We need a bracket that holds a servo upright on a flat seat, beside a belt drive. One design serves a horizontal and a vertical axis.

The motor is 42 mm square, with a 22 mm pilot 2 mm high and four M3 threads on a 31 mm square. Its shaft lies parallel to the seat and 23 mm above it. The pulley, 35 mm across its flanges, begins 11.5 mm from the motor's face and the belt's edge 12.5 mm from it; the belt leaves to one side. The seat is 8 mm thick and has countersunk M5 holes 26 mm either side of the shaft, 5 mm from the motor's face; screws come up from below.

On the horizontal axis the motor's 6 mm lead must pass your part on the side away from the belt, protected by a bush for an 8 mm hole. The belt pulls with up to 400 N along the seat. 120 a year.

The pulley leaves 11.5 mm, so I use 10 mm plate and keep 1.5 mm clear. Aluminium 6061 is milled to 64 x 44 mm and anodised; the height covers the motor to its upper edge.

A 22.3 mm bore takes the pilot. The four M3 screws are countersunk on the pulley's side, because cap heads, 3 mm high, would touch the belt's edge 2.5 mm away.

The plate stands on its edge, with two M5 threads 14 mm deep in it. The belt's 400 N acts 23 mm above the seat and tries to tip the plate: 400 x 23 / 52 = 177 N on one screw, little for M5. In 10 mm plate the thread keeps 2.5 mm of wall on each side.

The lead's 8 mm hole sits 26 mm beside the shaft and 29 mm above the seat. There it clears the motor's side by 1 mm and leaves 2 mm to the plate's edge.

The model, in CadQuery:

```python
"""Motor mount.

The origin is on the shaft's axis, at the motor's face. Z points to the pulley,
Y down to the seat at Y = 23, and the belt leaves toward -X.
"""

import cadquery as cq

BUSH_D = 8
AXLE_W = 23
MOTOR_HOLES = 31
MOUNT = (64, 10, 44)
MOUNT_PITCH = 52
COARSE = {5: 0.8}
CORE, CLEAR = {5: 4.2}, {3: 3.4}


def tapped(m, length):
    """A tapped hole's cutter, along -Y from the origin, up from the seat; threads are plain."""
    r = CORE[m] / 2
    depth = length + 3 * COARSE[m] + 0.3 * CORE[m]  # reaches to the drill's point
    return (
        cq.Workplane("XY")
        .polyline([
            (0, 0),
            (m / 2, 0),
            (m / 2, -length),
            (r, -length),
            (r, -(depth - 0.6 * r)),
            (0, -depth),
        ])
        .close()
        .revolve(360, (0, 0, 0), (0, 1, 0))
    )


MOUNT_CABLE_W = 29  # height above the seat at which the horizontal axis's motor lead passes, held clear of the pulley

part = (
    cq.Workplane("XY", origin=(0, AXLE_W - MOUNT[2], 0))
    .box(MOUNT[0], MOUNT[2], MOUNT[1], centered=(True, False, False))
    .edges("|Z")
    .fillet(2)
    .faces(">Z")
    .workplane(origin=(0, 0, 0))
    .hole(22.3)
    .faces(">Z")
    .workplane(origin=(0, 0, 0))
    .rarray(MOTOR_HOLES, MOTOR_HOLES, 2, 2)
    .cskHole(CLEAR[3], round(2.24 * 3, 2), 90)
    .faces(">Z")
    .workplane(origin=(0, 0, 0))
    .pushPoints([(MOUNT_PITCH / 2, AXLE_W - MOUNT_CABLE_W)])
    .hole(BUSH_D)
)

edge_hole = tapped(5, 14)
for x in (-MOUNT_PITCH / 2, MOUNT_PITCH / 2):
    part = part.cut(edge_hole.translate((x, AXLE_W, MOUNT[1] / 2)))

result = part
```
